On a truck with independent suspension, this shaft drives a wheel while the wheel rises, falls and steers.

- Joint centres are 92.5 mm apart at rest.
- Torque is 1.8 N m, with shocks.
- At the inner end it works in a cup with a 6.2 mm bore and a 2.6 mm slot. A 2.5 x 10 mm hardened dowel, fixed across the shaft, slides in that slot.
- At the outer end it swings inside an axle bell with an 8.2 mm bore. A 2 mm pin crosses the bell and passes through a loose barrel, 4 mm thick and 7 mm long, which sits in the shaft's end at right angles to the pin.
- The outer joint must swing 34 degrees any way. The bell's mouth is 3.2 mm inboard of the joint's centre and has a 0.5 mm chamfer.
- It runs in sand and water.
- 20,000 a year.

The bell's mouth limits the thickness: at 34 degrees there is room for a shank of about 3.6 mm. That size sees 16 × 1.8 / (π × 0.0036³) = 196 MPa in twist, so I use hardened alloy steel.

The ends are balls, 6 mm for the cup and 8 mm for the bell. Forging forms both from one bar, with a 1.5 mm radius where the shank meets each ball.

The inner ball has a 2.48 mm reamed hole, so the 2.5 mm dowel is a press fit. The outer ball has a 4.1 mm hole for the barrel, and a 2.2 mm slot across it for the bell's pin.

A slot deep enough for the full swing would cut far into the ball and thin its cheeks at the root. So it ends 2.3 mm past the centre, and two holes slanted at 36 degrees take the pin for the rest of the swing.

CAD program (FreeCAD, mm):

```python
"""Wheel shaft. Its outer ball swings on the barrel, and the barrel on the stub axle's pin."""

from math import cos, radians, sin
import FreeCAD as App
import Part
from FreeCAD import Vector

PRESS = 0.02
CUP_BALL = 23.5
KINGPIN_Y = 116
SIDES = (-1, 1)

BONE_D = 3.6
BONE_BALL = 6
BONE_PIN = (2.5, 10)
JOINT_BALL = 8
BARREL = (4, 7)
JOINT_SLOT = (2.2, 2.3)
NECK_R, JOINT_SWING = 1.5, 36
JOINT_RELIEFS = [Vector(s * cos(radians(JOINT_SWING)), 0, -sin(radians(JOINT_SWING))) for s in SIDES]
WHEEL_SHAFT = KINGPIN_Y - CUP_BALL
BONE_HOLE = BONE_PIN[0] - PRESS


def ball_ended(length, ball):
    """A shaft with a pinned ball at z = 0, and another ball at its far end."""
    shaft = Part.makeCylinder(BONE_D / 2, length)
    for z, d in ((0, BONE_BALL), (length, ball)):
        sphere = Part.makeSphere(d / 2)
        sphere.Placement = App.Placement(Vector(0, 0, z), App.Rotation(Vector(0, 0, 1), 45))
        shaft = shaft.fuse(sphere)
    return shaft.cut(Part.makeCylinder(BONE_HOLE / 2, 8, Vector(-4, 0, 0), Vector(1, 0, 0)))


width, depth = JOINT_SLOT
part = ball_ended(WHEEL_SHAFT, JOINT_BALL)
necks = [
    edge
    for edge in part.Edges
    if not edge.Degenerated
    and isinstance(edge.Curve, Part.Circle)
    and abs(edge.Curve.Radius - BONE_D / 2) < 0.01
]
part = part.makeFillet(NECK_R, necks)
for way in JOINT_RELIEFS:  # the pin swings on into these, so that the slot stays shallow and its cheeks keep a thick root
    relief = Part.makeCylinder(width / 2, 5)
    relief.Placement = App.Placement(
        Vector(0, 0, WHEEL_SHAFT), App.Rotation(Vector(0, 1, 0), way.cross(Vector(0, 1, 0)), way, "ZXY")
    )
    part = part.cut(relief)
part = part.cut(Part.makeCylinder((BARREL[0] + 0.1) / 2, 10, Vector(0, -5, WHEEL_SHAFT), Vector(0, 1, 0)))
part = part.cut(Part.makeBox(10, width, depth + 5, Vector(-5, -width / 2, WHEEL_SHAFT - depth)))

result = part
Part.show(result)
```
